The motor that nods a home robot's head drives through this small gear, which must be able to slip when someone forces the head. It runs on a 5 mm brass stem, squeezed by a 76 N spring between a brass flange and a steel washer, both 10 mm across and 6 mm apart, and should slip at about 0.14 N m. It drives an acetal sector of module 0.8, 20 degrees, 90-tooth pitch, 4.5 mm wide, with a profile shift of -0.2, at 42 mm centres. The yearly number is 3,000.

Both faces of this gear are clutch faces, so they stay flat and solid, with no coring. With a friction of 0.25, 76 N on two faces at a mean radius of 3.8 mm slips at 0.14 N m. PA6 rubs well on brass and steel, and unlike acetal on acetal it also suits the sector.

The centres leave a pitch radius of 42 - 36 = 6 mm, which is 15 teeth. A plain 20 degree gear undercuts below 17, so I shift the profile by +0.2, which matches the sector's -0.2 and keeps the centres. The root is then 10.3 mm across, just outside the 10 mm washer, so the washer never rides on the teeth.

At slip the teeth carry 0.14 / 0.006 = 23 N, roughly 20 MPa at the root. The 5.1 mm bore turns freely on the stem.

CAD program (CadQuery, mm):

```python
"""Tilt pinion."""

import math
import cadquery as cq

PILOT_PLAY = 0.1
NECK_MODULE = 0.8
NECK_GEAR_W = 6
NECK_BACKLASH = 0.3  # the flanks let the centres close by 0.4, but the tips touch the roots at 0.2; the fits let them stray by just that 0.2
CLUTCH_D = 5
TILT_PINION = 15
TILT_SHIFT = 0.2


def sin(degrees):
    return math.sin(math.radians(degrees))


def cos(degrees):
    return math.cos(math.radians(degrees))


def tan(degrees):
    return math.tan(math.radians(degrees))


def polar(radius, degrees):
    return radius * cos(degrees), radius * sin(degrees)


def toothed(module, teeth, shift, backlash):
    """An involute gear's outline, 20 degrees, with a tooth on +x."""
    pitch = module * teeth / 2
    base, root, tip = pitch * cos(20), pitch + module * (shift - 1.25), pitch + module * (shift + 1)
    involute = lambda r: math.sqrt((r / base) ** 2 - 1) - math.acos(base / r)
    thick = module * (math.pi / 2 + 2 * shift * tan(20)) - backlash / 2
    half = lambda r: math.degrees(thick / (2 * pitch) + involute(pitch) - involute(max(r, base)))
    low = max(root, base)
    flank = [low, (low + tip) / 2, tip]
    outline = cq.Workplane("XY")
    for k in range(teeth):
        rising, falling = ([polar(r, k * 360 / teeth + way * half(r)) for r in flank[::-way]] for way in (-1, 1))
        feet = [polar(root, k * 360 / teeth + way * half(root)) for way in (-1, 1)]
        outline = outline.lineTo(*feet[0]) if k else outline.moveTo(*feet[0])
        if low > root:
            outline = outline.lineTo(*rising[0])
        outline = outline.threePointArc(*rising[1:]).lineTo(*falling[0]).threePointArc(*falling[1:])
        if low > root:
            outline = outline.lineTo(*feet[1])
    return outline.close()


def neck_teeth(teeth, shift=0):
    return toothed(NECK_MODULE, teeth, shift, NECK_BACKLASH)


result = (
    neck_teeth(TILT_PINION, TILT_SHIFT)
    .extrude(NECK_GEAR_W)
    .faces(">Z")
    .workplane()
    .hole(CLUTCH_D + PILOT_PLAY)
)
```
